The carrier joins two gimbals, 64 mm apart on one axis, in a bench rig that points a dish, and two push rods tilt it 22° to any side about the rear one. Each gimbal with its fittings sweeps a 49 mm radius and hangs on two opposite 10 mm pins, whose heads need flat faces 57 mm from the axis; at the rear centre a third such face, for the head of a 10 mm dowel, lies a quarter turn from these, and each of the five faces takes a part with a 34 × 26 mm foot, the long side along the axis, on four M4 screws at 20 × 13 mm. A hand on the dish puts 740 N across the front centre and 420 N on each rod, a fixed flange 76 mm across stands 42 mm behind the rear centre, the gears inside need greasing, and the whole rig must be light; two a year, indoors.

Two gimbals in line with a shared bore suggest a tube: 6061, turned to 118 mm outside and 102 mm inside. That clears the 49 mm sweep by 2 mm. Four flats at 57 mm leave a 6 mm wall for the pins and M4 threads.

The tube runs 18 mm past each centre, because a foot reaches 17 mm. Tilted 22°, its rear edge still clears the fixed flange by over 6 mm.

Between the end rings, windows leave four bars 28 mm wide in line with the flats. They open the gears for greasing and save about 0.3 kg. If the bars share 740 N equally, each bends under 185 N × 32 mm, or 35 MPa on a 28 × 6 mm section.

After turning, each bar gets its flat, windows and any holes in one position of the dividing head, a quarter turn apart.

CAD program (CadQuery, mm):

```python
"""Carrier."""

import math

import cadquery as cq

EDGE = 0.5  # lead-ins and broken edges
MODULE = 4
TEETH = 16
PITCH_R = MODULE * TEETH / 2
CENTRES = 2 * PITCH_R
PIVOT_WALL = 1
OUTER_SEAT = 46
PIN_D = 10
SHIM_T = 0.5
CARRIER_D, CARRIER_BORE, CARRIER_END, CARRIER_FLAT = 118, 102, 18, 57
BAR_W, WINDOW_R, WINDOW_FLOOR = 28, 6, 33
PLATE_PITCH = (20, 13)


def radial(angle, radius, z=0):
    """A place on the side of a round piece: its z points outward, its x back along the axis."""
    c, s = math.cos(math.radians(angle)), math.sin(math.radians(angle))
    return cq.Workplane(cq.Plane(origin=(radius * c, radius * s, z), xDir=(0, 0, -1), normal=(c, s, 0)))


OUTER_REACH = CARRIER_FLAT - OUTER_SEAT - PIVOT_WALL - SHIM_T
LUG_STATIONS = [(90, 0), (0, 0)]
PLATE_STATIONS = [(180, 0), (0, CENTRES), (180, CENTRES)]


carrier = (
    cq.Workplane("XY", origin=(0, 0, -CARRIER_END))
    .circle(CARRIER_D / 2)
    .circle(CARRIER_BORE / 2)
    .extrude(CENTRES + 2 * CARRIER_END)
    .edges("%CIRCLE")
    .chamfer(EDGE)
)
flats = cq.Workplane("XY", origin=(0, 0, CENTRES / 2)).box(2 * CARRIER_FLAT, 2 * CARRIER_FLAT, 2 * CENTRES)
carrier = carrier.intersect(flats)

windows = (
    cq.Workplane("YZ", origin=(WINDOW_FLOOR, 0, CENTRES / 2))
    .rarray(BAR_W + CARRIER_FLAT, 1, 2, 1)
    .rect(CARRIER_FLAT, CENTRES)
    .extrude(CARRIER_D / 2)
    .edges("|X")
    .fillet(WINDOW_R)
)
for angle in (0, 90, 180, 270):
    carrier = carrier.cut(windows.rotate((0, 0, 0), (0, 0, 1), angle))

for angle, z in LUG_STATIONS + PLATE_STATIONS:
    carrier = (
        carrier.copyWorkplane(radial(angle, CARRIER_FLAT, z))
        .pushPoints([(0, 0)])
        .cskHole(PIN_D, PIN_D + 2 * EDGE, 90, OUTER_REACH)
        .rarray(*PLATE_PITCH, 2, 2)
        .hole(4, OUTER_REACH)
    )

result = carrier
```
